- Output piece of a wrap-spring brake in a prosthetic hand. Driven from the motor's side, it turns a sun gear. Pushed back by the fingers, it must press on the spring and jam it.
- Datum: the near face of the ball bearing that carries it, 5 x 8 x 2.5 mm. The brake lies on the negative side.
- Spring: 0.7 mm wire in a 15.6 mm bore, inside about 14.2 mm, from -5.8 to -1 mm. Two tangs point inward to a radius of 5 mm, 28 to 60 degrees apart.
- Driving carrier: 4.5 mm bore on the axis, from -6.5 to -0.45 mm, open at one side between the tangs.
- Sun gear: a 2.015 mm shank, from -0.9 to +2.5 mm.
- Load: up to 157 N mm from the fingers.
- Lightly oiled; 200 pieces a year.

The brake needs something solid between the tangs that is tied to the sun gear. I make stem, dog and bearing seat in one piece of tempered 42CrMo4, so no joint between them can work loose. Bearing seat and gear bore are turned in one chucking and share an axis. Stem and dog are milled from the other end.

The 4.4 mm stem runs in the carrier's bore. From it the dog reaches out to a radius of 6.5 mm. Its flanks stand 28 degrees apart, less half a wire on each side, so it fits between the closest tangs and meets them flat. At a radius of 6.3 mm, 157 N mm is 25 N. The neck is 1.6 mm wide and 6 mm long, and sees about 33 MPa at its root. Its corners have a radius of 1.6 mm, for the cutter and against cracks.

A 5.8 mm shoulder meets the bearing's inner ring only. The 2 mm bore grips the sun's shank by 0.015 mm.

The model, in build123d:

```python
"""Backlock hub. The brief's datum, the bearing's near face, lies at z = 8.2 here, with the brake below it."""

from math import acos, atan2, cos, degrees, dist, radians, sin, sqrt
from build123d import *

def polar(r, angle, centre=(0, 0)):
    return centre[0] + r * cos(radians(angle)), centre[1] + r * sin(radians(angle))


RACE_D = 15.6
BACKLOCK_WIRE = 0.7
TANG_GAP = 44
TANG_PLAY = 8
TANG_R = 5
BACKLOCK_HUB = 1.8, [(13.2, 7.7), (5.8, 8.2), (4.975, 10.7)], [(0, 6.5), (2, 10.7)]
STEM_R = 2.2
STEM_END = 7.8
DOG_REACH = 6.3
DOG_FILLET = 1.6


def profile(start, outside, bore, edge=0.2, leads=None):
    """Half the section of a turned piece, as (radius, z), with its outer corners chamfered; leads gives some diameters a chamfer of their own."""
    def stairs(steps):
        return [point for (d, z1), z0 in zip(steps, [start] + [z for _, z in steps]) for point in ((d / 2, z0), (d / 2, z1))]

    corners, points = stairs(outside) + stairs(bore or [(0, outside[-1][1])])[::-1], []
    for before, here, after in zip(corners[-1:] + corners, corners, corners[1:] + corners[:1]):
        convex = (here[0] - before[0]) * (after[1] - here[1]) > (here[1] - before[1]) * (after[0] - here[0])
        shortest = min(dist(before, here), dist(here, after))
        size = min(leads[2 * here[0]], shortest - 0.25) if 2 * here[0] in (leads or {}) else min(edge, shortest / 2, shortest - 0.25)
        if convex and here[0] > 0 and size > 0.09:
            points += [tuple(h + (e - h) * size / dist(here, end) for h, e in zip(here, end)) for end in (before, after)]
        else:
            points.append(here)
    return [p for p, q in zip(points, points[1:] + points[:1]) if dist(p, q) > 1e-6]


def revolved(points):
    with BuildPart() as piece:
        with BuildSketch(Plane.XZ):
            Polygon(*points, align=None)
        revolve(axis=Axis.Z)
    return piece.part


def turned(start, outside, bore, edge=0.2, leads=None):
    return revolved(profile(start, outside, bore, edge, leads))


def tangent_way(a, b):
    """The outward direction of the straight from circle a to circle b, each (x, y, radius)."""
    return degrees(atan2(b[1] - a[1], b[0] - a[0]) - acos((a[2] - b[2]) / dist(a[:2], b[:2])))


def wrapped(*circles):
    """The outline that runs anticlockwise round circles (x, y, radius); a negative radius is a hollow corner."""
    pairs = list(zip(circles, circles[1:] + circles[:1]))
    leave = [tangent_way(a, b) for a, b in pairs]
    edges = []
    for (a, b), out, onward in zip(pairs, leave, leave[1:] + leave[:1]):
        turn = (onward - out) % 360 - 360 * (b[2] < 0)
        edges.append(Edge.make_line(polar(a[2], out, a), polar(b[2], out, b)))
        edges.append(Edge.make_three_point_arc(*(polar(b[2], out + turn * k / 2, b) for k in range(3))))
    return Face(Wire(edges))


def prism(face, low, high):
    return Solid.extrude(Pos(0, 0, low) * face, (0, 0, high - low))


def rod(centre, d, low, high):
    return Solid.make_cylinder(d / 2, high - low, Plane((*centre, low)))


def on_flank(angle, along, across, radius):
    """A circle beside the line on which a tang at that angle lies."""
    return *polar(across, angle + 90, polar(along, angle)), radius


def about_x(nose_r, *circles):
    """The outline from a circle on the axis out round these circles and their mirror images."""
    return wrapped((0, 0, nose_r), *((x, -y, r) for x, y, r in circles), *circles[::-1])


def dog_outline():
    """The stem, a neck, and the dog, whose flanks meet the tangs flat."""
    angle, wire = TANG_GAP / 2 - TANG_PLAY, BACKLOCK_WIRE / 2
    neck = on_flank(angle, TANG_R - 0.1, DOG_FILLET - wire, -DOG_FILLET)
    root = sqrt((STEM_R + DOG_FILLET + 0.01) ** 2 - neck[1] ** 2), *neck[1:]
    return about_x(STEM_R, root, neck, on_flank(angle, DOG_REACH, -wire - 0.2, 0.2))


with BuildPart() as round_dog:
    add(rod((0, 0), RACE_D, BACKLOCK_HUB[0], STEM_END))
    add(prism(dog_outline(), 0, STEM_END), mode=Mode.SUBTRACT)
with BuildPart() as hub:
    add(turned(*BACKLOCK_HUB))
    add(round_dog.part, mode=Mode.SUBTRACT)

result = hub.part
```
